- Closes the filter chamber of a brake coupling head; removed for cleaning with one hexagon key.
- Datum: chamber mouth, depth inwards.
- Bores: 37.4 mm to 4.5 deep, 32 mm to 14.2, then 31 mm. An air passage begins at 23.
- Bayonet: two opposite pockets with floors 8 deep, beside turning grooves from 9.2 to 14.2; both reach a radius of about 18.3. Entry slots are a quarter turn away.
- O-ring 30 x 2.5 in a 34.6 mm groove, 18.4 deep; squeeze 10 to 30%.
- Spring, 22.4 mm outside, seated 11 deep, 44 N. The filter basket stops on the same level.
- 8.5 bar; must not open by hand at that pressure. -40 to +80 °C, salt.
- 100,000 a year.

The plug should need a push before it turns, so that air pressure itself locks it. The lugs rest on the pocket floors and must rise 1.2 mm to reach the grooves; the head allows 1.5 mm. At 8.5 bar on a 30.6 mm nose the air alone pushes back with 625 N.

With the spring that makes about 670 N on two lugs. Each is 4 mm thick and some 18 mm wide at its root, so shear is 5 MPa, little for PA6-GF30. This material also keeps its shape and does not corrode.

The 30.6 mm nose leaves the cord 2.0 mm, a 20% squeeze, and a tapered end leads it through the ring. The nose is formed in one half of the mould, so no seam crosses the sealing face; two slides form the lugs.

The inside is cored to 24.4 mm for the spring. A 12 mm socket, 9 mm deep, and six ribs stiffen the head without thick lumps.

The model, in OpenSCAD:

```openscad
// Filter plug. The chamber mouth lies at Z = -54, and depth inwards runs along +Z.

$fn = 96;
eps = 0.01;

MOUTH_Z = -54;
HEAD_BORE = 37.4;
SOCKET_AF = 12;  // for a 12 mm hexagon key
PLAY = 0.2;
HEAD_T = 2.9;
SOCKET_DEPTH = 9;
LUG_PATH_R = 10.3;
LUG_ROUND = 16;
LUG_SWEEP = 6;
LUG_T = 4;
POCKET_Z = -46;
RING_Z = -35.6;
PLUG_Z = -32;
PLUG_R = 15.3;
PLUG_BORE = 24.4;
PLUG_RIBS = 6;
NOSE = 2;
WALL = 2;

// How far a wall that leans by angle moves sideways over its height.
function run(height, angle) = abs(height) * tan(angle);

// Points along an arc, from one angle to another.
function arc(r, from, to, centre = [0, 0], steps = 12) =
    [for (i = [0:steps])
        let (t = from + (to - from) * i / steps)
        centre + r * [cos(t), sin(t)]];

PLUG_SEAT_Z = MOUTH_Z + SOCKET_DEPTH + WALL;

// A round core that narrows downwards from the height start to the height end.
module bore(radius, start, end, angle = 1) {
    depth = start - end;
    translate([0, 0, end])
        cylinder(h = depth + eps,
                 r1 = radius - run(depth, angle),
                 r2 = radius + run(eps, angle));
}

// A round-ended arc, raised to a lug on the +X side.
module bayonet_lug(path_r, width) {
    r = path_r;
    w = width / 2;
    a = LUG_SWEEP;
    translate([0, 0, POCKET_Z])
        linear_extrude(LUG_T)
            polygon(concat(
                arc(r - w, 1 - a, a - 1, steps = 4),
                arc(w, a + 180, a, r * [cos(a), sin(a)], steps = 48),
                arc(r + w, a - 1, 1 - a, steps = 4),
                arc(w, -a, -a - 180, r * [cos(a), -sin(a)], steps = 48)
            ));
}

module plug_outside() {
    head = HEAD_BORE / 2 - PLAY;
    neck = MOUTH_Z + HEAD_T;
    nose = PLUG_Z - NOSE;
    land = PLUG_R - run(nose - RING_Z, 0.5);
    fillet = 0.4;
    lean = atan(0.05 / HEAD_T);
    fillet_x = head - 0.05 + fillet * tan(lean) - fillet / cos(lean);

    rotate_extrude()
        polygon(concat(
            [[0, MOUTH_Z]],
            arc(fillet, -90, -lean, [fillet_x, MOUTH_Z + fillet]),
            [
                [head, neck],
                [PLUG_R, neck + 0.15],
                [PLUG_R + run(RING_Z - POCKET_Z - LUG_T, 0.5), POCKET_Z + LUG_T],
                [land, nose],
                [land - run(NOSE, 20), PLUG_Z],
                [0, PLUG_Z]
            ]
        ));

    for (turn = [0, 180])
        rotate(turn)
            bayonet_lug(LUG_PATH_R, LUG_ROUND - 2 * PLAY);
}

// The key's socket, with corners on the Y axis.
module key_socket() {
    taper = 0.6;
    apothem = SOCKET_AF / 2 + 0.15;
    translate([0, 0, MOUTH_Z - eps])
        rotate(90)
            cylinder(h = SOCKET_DEPTH + eps,
                     r1 = (apothem + run(eps, taper)) / cos(30),
                     r2 = (apothem - run(SOCKET_DEPTH, taper)) / cos(30),
                     $fn = 6);
}

// One cored cell between two of the ribs that seat the spring.
module spring_cell() {
    floor_z = MOUTH_Z + HEAD_T;
    half_angle = 180 / PLUG_RIBS;
    near = SOCKET_AF / 2 + WALL;
    far = PLUG_R;
    near_y = near * tan(half_angle) - WALL / 2 / cos(half_angle);
    far_y = far * tan(half_angle) - WALL / 2 / cos(half_angle);

    module wedge_slice(z, inset)
        translate([0, 0, z])
            linear_extrude(eps)
                offset(delta = -inset)
                    polygon([[near, -near_y], [far, -far_y], [far, far_y], [near, near_y]]);

    intersection() {
        bore(PLUG_BORE / 2 - 0.3, PLUG_SEAT_Z, floor_z);
        hull() {
            wedge_slice(PLUG_SEAT_Z, 0);
            wedge_slice(floor_z, run(PLUG_SEAT_Z - floor_z, 1));
        }
    }
}

module plug() {
    difference() {
        plug_outside();
        key_socket();
        bore(PLUG_BORE / 2, PLUG_Z, PLUG_SEAT_Z);
        for (i = [0:PLUG_RIBS - 1])
            rotate(i * 360 / PLUG_RIBS)
                spring_cell();
    }
}

plug();
```
